Design the part that closes the open end of a grapple's hydraulic cylinder, guides its rod and stops its piston.

Lengths are from the barrel's end face, inward:
- 0 to 18 mm: internal thread M84 × 2.
- 18 to 22 mm: thread relief.
- Beyond 24 mm: honed bore, 80 mm H8, after a 2 mm lead-in.
- 40 mm: centre of a 10 mm oil port in the barrel wall. It must stay open with the piston at its stop.
- 46 mm: the piston's front face must stop here.
- The barrel is 95 mm outside at this end.

The rod is 39.95 mm, chromed, and slides at up to 0.19 m/s. Pressure reaches 250 bar, and the piston can push on this part with 126 kN. Mud and bark dust stick to the rod. The part must come out for new seals without special machinery. Yearly need: 150.

Everything here must run true to one axis, so pilot, thread and seal grooves are turned in one chucking from C45, then blackened.

**Outside.** A 68 mm nose, 12 mm long, stops the piston and leaves a 6 mm ring of room for oil at the port. Next comes a 79.9 mm pilot with an O-ring. At 250 bar the O-ring could creep into the gap behind it, so its groove is 5.4 mm wide and also holds a 1.4 mm back-up ring on the dry side. The thread carries over 14 mm. Counting half its cylinder as shear area, 126 kN / (π × 83 × 14 × 0.5) = 69 MPa. A 10 mm flange, 95 mm across, seats on the barrel.

**Inside.** The 40.4 mm bore never touches the rod. A wide guide strip carries it. Then follow a buffer seal against pressure peaks, the rod seal, and a wiper against dirt. The wiper sits 4 mm inside the mouth. With the 40.4 mm bore carried on to the end face, the 0.2 mm gap there would leave its lip no room to push mud out, and would pack with what it scrapes off the rod. So the bore opens to 45 mm from the wiper's groove to the end face, which leaves 2.5 mm all round the rod; a shoulder 1.5 mm high still holds the wiper.

Two 6 mm holes in the end face, 70 mm apart, take a pin spanner.

CAD program (CadQuery, mm):

```python
"""Gland. z runs outward from the nose's end, where the piston stops; the barrel's end face is at z = 46."""

import cadquery as cq

LEAD_IN = 1
SPIGOT_PLAY = 0.1
CORD_GROOVE_W = 4
CORD_GROOVE = 2.45
BORE = 80
GLAND_L, GLAND_FLANGE_T, GLAND_NOSE_D, GLAND_NOSE, GLAND_BORE = 56, 10, 68, 12, 40.4
GLAND_THREAD = 84
GLAND_THREAD_FROM = 28
GLAND_RELIEF = (81, 4)
GLAND_CORD_AT = 17
BACKUP_T = 1.4
GLAND_GROOVES = [(43, 4, 19), (50, 23, 28), (50, 32, 40), (48, 47, 52)]               # guide, buffer, seal, wiper
GLAND_MOUTH = 45                   # gives the wiper room to push mud out
SPANNER_R, SPANNER_D, SPANNER_DEPTH = 35, 6, 6
COLLAR_D = 95


def grooved(diameter, grooves):
    """Corners (r, z) along a round face with grooves (diameter, from, to)."""
    return [p for d, a, b in grooves for p in ((diameter / 2, a), (d / 2, a), (d / 2, b), (diameter / 2, b))]


def turned(profile):
    """A solid about z from its corners (r, z)."""
    return cq.Workplane("XZ").polyline(profile).close().revolve(360, (0, 0, 0), (0, 1, 0))


def drilled(top, diameter, depth):
    """The room of a hole down from z = top, that ends in the drill's point."""
    return turned([(0, top), (diameter / 2, top), (diameter / 2, top - depth), (0, top - depth - 0.3 * diameter)])


BACKUP_AT = GLAND_CORD_AT + CORD_GROOVE_W / 2
GLAND_CORD_GROOVE = (BORE - 2 * CORD_GROOVE, GLAND_CORD_AT - CORD_GROOVE_W / 2, BACKUP_AT + BACKUP_T)
GLAND_SHOULDER = GLAND_L - GLAND_FLANGE_T

r, pilot, nose, thread, bore, mouth = COLLAR_D / 2, (BORE - SPIGOT_PLAY) / 2, GLAND_NOSE_D / 2, GLAND_THREAD / 2, GLAND_BORE / 2, GLAND_MOUTH / 2
relief, width = GLAND_RELIEF
blank = turned([(bore + LEAD_IN, 0), (nose, 0), (nose, GLAND_NOSE), (pilot - LEAD_IN, GLAND_NOSE), (pilot, GLAND_NOSE + LEAD_IN), *grooved(2 * pilot, [GLAND_CORD_GROOVE]),
                (pilot, GLAND_THREAD_FROM - 2), (thread, GLAND_THREAD_FROM), (thread, GLAND_SHOULDER - width), (relief / 2, GLAND_SHOULDER - width), (relief / 2, GLAND_SHOULDER),
                (r, GLAND_SHOULDER), (r, GLAND_L - LEAD_IN), (r - LEAD_IN, GLAND_L), (mouth, GLAND_L), (mouth, GLAND_GROOVES[-1][2]),
                *grooved(GLAND_BORE, GLAND_GROOVES)[-2::-1], (bore, LEAD_IN)])  # the mouth takes the place of the bore's last corner
spanner = drilled(GLAND_L, SPANNER_D, SPANNER_DEPTH)

result = blank.cut(spanner.translate((-SPANNER_R, 0, 0))).cut(spanner.translate((SPANNER_R, 0, 0)))
```
